Belt pulley on the hollow input of a robot's forearm reducer.

- Datum: the end face of the reducer's input, z pointing away from the reducer.
- Input: Ø50 outside, bore 36, six M3 threads 5 deep on a 43 circle.
- Belt: 5 mm round-tooth type, 9 wide, with its middle at z = 26.75. It comes from a 25-tooth motor pulley that has flanges, and the pulley has to turn 1.6 times slower than the motor.
- The belt is already closed round the motor's pulley when the motor goes in, and has to slide on from the +z side.
- A cable tube, Ø34, which doesn't turn with the input, runs through the middle to z = 36.5.
- Room round the axis: Ø84, belt included.
- 2.8 N m at peak, 2500 rpm.
- 300 a year.

A ratio of 1.6 from 25 teeth means 40 teeth, Ø62.5 over the tips. With the belt on, that's about Ø66, inside the Ø84 room.

The pulley has to reach from the reducer's input out to the belt and leave the middle free, so it becomes a cup. I turn it from 6061 and mill the grooves. A 4 mm deep socket fits over the Ø50 input and centres it. A web 5.5 thick takes six M3 screws, and its Ø36 hole clears the cable tube by 1 mm all round. From there a Ø58 sleeve with a Ø50 bore runs out to the teeth. The bore lets the screw heads pass, which span 48.5, and leaves about 4 mm under the grooves.

The toothed face is 10.5 wide for the 9 mm belt and has no flanges, so the belt slides on from the open end. The motor pulley's flanges keep it in line. Peak belt pull is only 2.8 / 0.032 = 88 N.

The model, in CadQuery:

```python
"""Roll pulley."""

import math
import cadquery as cq

CLEARANCE = {3: 3.4, 4: 4.5, 5: 5.5, 6: 6.6, 8: 9, 10: 11}
WAVE_32_OUT_Z, WAVE_32_BORE = 40.5, 36
WAVE_32_IN_D, WAVE_32_IN_Z, WAVE_32_IN_CIRCLE = 50, 14, 43
INPUT_SCREWS, INPUT_PILOT = 6, 4
OUTPUT_4_X = 199.5
BELT_PITCH = 5
BELT_LAND = 0.57
GROOVE_W, GROOVE_DEPTH = 3.2, 2.16
LARGE_TEETH = 40
PULLEY_FACE = 10.5
PULLEY_END = 34.5
MOTOR_4_X = 89


def pitch_r(teeth):
    return teeth * BELT_PITCH / math.tau


def shell(*corners):
    """Steps (diameter, from, to) as the corners of a half section."""
    return [(d / 2, z) for d, start, end in corners for z in (start, end)]


def pulley_d(teeth):
    return 2 * (pitch_r(teeth) - BELT_LAND)


def grooves(teeth, start, end):
    """HTD 5M grooves, one of them on +x."""
    r = pulley_d(teeth) / 2
    inner, outer = r - GROOVE_DEPTH, r + 0.4 + GROOVE_W / 2
    return (
        cq.Workplane("XY", origin=(0, 0, start))
        .polarArray((inner + outer) / 2, 0, 360, teeth)
        .slot2D(outer - inner, GROOVE_W)
        .extrude(end - start)
    )


PULLEY_TEETH_Z = PULLEY_END - PULLEY_FACE
PULLEY_4_END = OUTPUT_4_X - WAVE_32_OUT_Z - WAVE_32_IN_Z - MOTOR_4_X - PULLEY_TEETH_Z
PULLEY_4_WEB = 5.5
PULLEY_4_SECTION = (
    shell((58, -INPUT_PILOT, PULLEY_4_END - PULLEY_FACE), (pulley_d(LARGE_TEETH), PULLEY_4_END - PULLEY_FACE, PULLEY_4_END))
    + shell((50, PULLEY_4_END, PULLEY_4_WEB), (WAVE_32_BORE, PULLEY_4_WEB, 0), (WAVE_32_IN_D, 0, -INPUT_PILOT))
)

pulley = (
    cq.Workplane("XZ")
    .polyline(PULLEY_4_SECTION)
    .close()
    .revolve(360, (0, 0, 0), (0, 1, 0))
    .cut(grooves(LARGE_TEETH, PULLEY_4_END - PULLEY_FACE, PULLEY_4_END))
)

# input screws
screw_holes = (
    cq.Workplane("XY", origin=(0, 0, -1))
    .polarArray(WAVE_32_IN_CIRCLE / 2, 0, 360, INPUT_SCREWS)
    .circle(CLEARANCE[3] / 2)
    .extrude(PULLEY_4_WEB + 2)
)

result = pulley.cut(screw_holes)
```
